Each track of a snow robot is driven by a shaft that leads from a gear motor inside the hull to a sprocket outside. Distances run outward from the robot's middle. The motor's keyed 20 mm bore spans 101 to 139 mm; two 6204 bearings sit at 141 to 155 and 172 to 186 mm; a 20 mm lip seal runs at 188 to 195 mm. The sprocket's hub, with a keyed 18 mm bore, spans 200 to 246 mm and must be held endways. Both keys are 6 × 6 × 25 mm. The shaft carries 60 N m at its peak, reversing, and 1.2 kN across it at 226 mm, at up to 65 rpm. Salt slush reaches the outer end. Two go into each of 3,000 robots a year.

The outer keyseat is the weakest section. Its floor leaves a circle of 14.5 mm: 60 N m gives 100 MPa in shear, and 1.2 kN × 15.5 mm gives 62 MPa in bending, together about 184 MPa. C45 bar yields above 300 MPa, so it needs no hardening for strength. The seal's seat does need it: a lip that faces slush wants at least 55 HRC, about 560 HB, and plain C45 has some 200 HB. So the shaft is induction-hardened to at least 55 HRC from 188 to 195 mm before it is plated and ground.

The shaft is turned from bar in two set-ups, its keyseats are milled, its seal seat is hardened, and it is zinc-plated against salt and baked at once, lest hydrogen crack the hardened band. Only then are the bearing and seal seats ground, down to bare steel: 8 µm of zinc on a finished seat would bring it from 20.01 to 20.026 mm, too tight for the bearings. Grease packed between the seal and the hub must keep the slush off the bare steel there.

A 25 mm collar between the bearings spaces them and locates the shaft. The seats are 20.01 mm for a light press fit; the keyed ends, 19.97 and 17.97 mm, slide in. The step from 20 to 18 mm at 200 mm is the hub's shoulder. A lead-in for the seal would taper down to some 18 mm and leave nothing of this 1 mm shoulder, so the edge stays square. It can cut the lip, so the seal is fitted over a thin tapered sleeve, which slips over the 18 mm end up to the shoulder, measures 20.1 mm across there, and comes off again. It covers the keyseat's edges too. The shaft ends at 245.5 mm, half a millimetre inside the hub, so a washer under a screw in the M8 end thread clamps the hub and not the shaft.

The part in FreeCAD (millimetres):

```python
"""Drive shaft."""

import FreeCAD as App
import Part
from FreeCAD import Vector

BEARING_D = 20
BEARING_W = 14
KEY_W, KEY_L, KEY_DEPTH = 6, 25, 3.5  # DIN 6885 A
TRACK_X = 226
HUB_BORE = 18
HUB_Z = (-26, 20)
DRIVE_BEARINGS, DRIVE_SHAFT_X, DRIVE_KEYS = (141, 172), (103, 245.5), (120, 223)


def turned(profile):
    """A solid of revolution about z from its r, z outline."""
    points = [Vector(r, 0, z) for r, z in profile]
    face = Part.Face(Part.makePolygon(points + points[:1]))
    return face.revolve(Vector(0, 0, 0), Vector(0, 0, 1), 360)


def stepped(steps, chamfer=0.5):
    """The r, z outline of a shaft from its top end down; steps are diameter, top, bottom."""
    points = [p for d, top, bottom in steps for p in ((d / 2, top), (d / 2, bottom))]
    (r0, z0), (r1, z1) = points[0], points[-1]
    return [(r0 - chamfer, z0), (r0, z0 - chamfer), *points[1:-1], (r1, z1 + chamfer), (r1 - chamfer, z1)]


def shaft(profile):
    return turned([(0, profile[0][1]), *profile, (0, profile[-1][1])])


def tapped(z, way, d, depth):
    """A blind thread on the axis, with the drilled hole that runs on beneath it."""
    core = {5: 4.2, 6: 5, 8: 6.8, 10: 8.5}[d]
    return turned([(0, z), (d / 2, z), (d / 2, z + way * depth), (core / 2, z + way * depth), (core / 2, z + way * (depth + 4)), (0, z + way * (depth + 4 + 0.3 * core))])


def key_seat(z, floor):
    """The round-ended cutter of a key seat, from its floor outward along x."""
    r, h = KEY_W / 2, (KEY_L - KEY_W) / 2
    a, b = Vector(floor, r, z - h), Vector(floor, r, z + h)
    c, d = Vector(floor, -r, z + h), Vector(floor, -r, z - h)
    wire = Part.Wire([
        Part.LineSegment(a, b).toShape(),
        Part.Arc(b, Vector(floor, 0, z + h + r), c).toShape(),
        Part.LineSegment(c, d).toShape(),
        Part.Arc(d, Vector(floor, 0, z - h - r), a).toShape(),
    ])
    return Part.Face(wire).extrude(Vector(KEY_W, 0, 0))


DRIVE_SHAFT = stepped([(HUB_BORE - 0.03, DRIVE_SHAFT_X[1], TRACK_X + HUB_Z[0]), (BEARING_D + 0.01, TRACK_X + HUB_Z[0], DRIVE_BEARINGS[1]),
                       (25, DRIVE_BEARINGS[1], DRIVE_BEARINGS[0] + BEARING_W), (BEARING_D + 0.01, DRIVE_BEARINGS[0] + BEARING_W, DRIVE_BEARINGS[0] - 1),
                       (BEARING_D - 0.03, DRIVE_BEARINGS[0] - 1, DRIVE_SHAFT_X[0])], 0.8)  # k6 under the bearings; the keyed ends slide in
# The seal's seat, from 188 to 195, is induction-hardened to at least 55 HRC; the shaft is then zinc-plated and baked, and its bearing and seal seats are ground bare.
# The hub's shoulder at 200 keeps its square edge: the seal goes on over a tapered sleeve.
KEY_SEATS = list(zip(DRIVE_KEYS, (BEARING_D / 2 - KEY_DEPTH, HUB_BORE / 2 - KEY_DEPTH)))  # middle along the shaft, floor
END_THREAD = 18

part = shaft(DRIVE_SHAFT)
part = part.cut(tapped(DRIVE_SHAFT_X[1], -1, 8, END_THREAD))
for z, floor in KEY_SEATS:
    part = part.cut(key_seat(z, floor))

result = part
Part.show(result)
```
